Current for a spinning light ring, 0.3 A, has to pass from a fixed lead to a turning nickel-plated sleeve of 4 mm diameter. Measured from the top of a 3 mm screw boss, on its axis, the sleeve's axis is 9 mm up and 1.6 mm to one side; on the other side a key rib 1.1 mm wide and 0.8 mm high starts 2.9 mm from the screw, which is a 1.4 mm tapping screw with a 2.7 mm head. The sleeve is lowered in from above after this part is fitted, turns at 650 rpm, and must be braked as little as possible; 200,000 pieces a year, for indoor use.

Spring and conductor in one piece means phosphor bronze strip, 0.15 mm thick, blanked and bent in a progressive die.

The foot lies on the boss with a 1.6 mm screw hole. Its end is notched 1.3 mm wide over the key rib, so tightening the screw cannot turn it, and the lead is soldered there. The leaf, 3.4 mm wide, rises on the far side of the sleeve to 10.2 mm. Its top leans outward by 35 degrees, so the descending sleeve pushes it aside.

The shape is as fitted. The die bends the leaf 5 degrees further, about 0.7 mm at the sleeve. With 8.4 mm of leaf and 2.2 mm of free foot, that presses with roughly 0.2 N and bends the leaf to about 150 MPa. At a friction of 0.2 it brakes the sleeve by less than 0.1 mN m.

The model, in FreeCAD:

```python
"""Brush. A leaf that presses on its sleeve. Its origin is under the screw; the foot's forked end keeps it from turning, and takes the lead."""

import math
import FreeCAD as App
import Part
from FreeCAD import Vector

SCREW_HOLE_D = 1.6
SLEEVE_D = 4
BRUSH_Y = 1.6
BRUSH_T = 0.15
BRUSH_W = 3.4
BRUSH_BEND_R, BRUSH_H, BRUSH_LIP, BRUSH_LIP_ANGLE, BRUSH_FOOT = 0.5, 10.2, 1.6, 35, 7.4
BRUSH_NOTCH = (1.3, 1)


def polar(radius, angle, centre=(0, 0)):
    return (centre[0] + radius * math.cos(math.radians(angle)), centre[1] + radius * math.sin(math.radians(angle)))


def point(p):
    return Vector(-BRUSH_W / 2, p[0], p[1])


def line(start, end):
    return Part.LineSegment(point(start), point(end)).toShape()


def arc(radius, start, end, centre):
    return Part.Arc(*[point(polar(radius, a, centre)) for a in (start, (start + end) / 2, end)]).toShape()


BRUSH_LEAF = BRUSH_Y + (SLEEVE_D + BRUSH_T) / 2

leaf, mid = BRUSH_LEAF, BRUSH_T / 2
inner, outer = BRUSH_BEND_R, BRUSH_BEND_R + BRUSH_T
bend = BRUSH_BEND_R + mid
lip = 180 - BRUSH_LIP_ANGLE

# Centres of the two bends, and the middle of the lip's end
heel = (leaf - bend, mid + bend)
neck = (leaf + bend, BRUSH_H - bend * math.tan(math.radians(BRUSH_LIP_ANGLE / 2)))
tip = polar(BRUSH_LIP, 90 - BRUSH_LIP_ANGLE, (leaf, BRUSH_H))

profile = Part.Wire([
    line((leaf - BRUSH_FOOT, 0), polar(outer, -90, heel)),
    arc(outer, -90, 0, heel),
    line(polar(outer, 0, heel), polar(inner, 180, neck)),
    arc(inner, 180, lip, neck),
    line(polar(inner, lip, neck), polar(mid, lip - 180, tip)),
    line(polar(mid, lip - 180, tip), polar(mid, lip, tip)),
    line(polar(mid, lip, tip), polar(outer, lip, neck)),
    arc(outer, lip, 180, neck),
    line(polar(outer, 180, neck), polar(inner, 0, heel)),
    arc(inner, 0, -90, heel),
    line(polar(inner, -90, heel), (leaf - BRUSH_FOOT, BRUSH_T)),
    line((leaf - BRUSH_FOOT, BRUSH_T), (leaf - BRUSH_FOOT, 0)),
])
brush = Part.Face(profile).extrude(Vector(BRUSH_W, 0, 0))

hole = Part.makeCylinder(SCREW_HOLE_D / 2, 3 * BRUSH_T, Vector(0, 0, -BRUSH_T))
notch = Part.makeBox(BRUSH_NOTCH[0], 2 * BRUSH_NOTCH[1], 4 * BRUSH_T,
                     Vector(-BRUSH_NOTCH[0] / 2, leaf - BRUSH_FOOT - BRUSH_NOTCH[1], -2 * BRUSH_T))

result = brush.cut(hole).cut(notch)
Part.show(result)
```
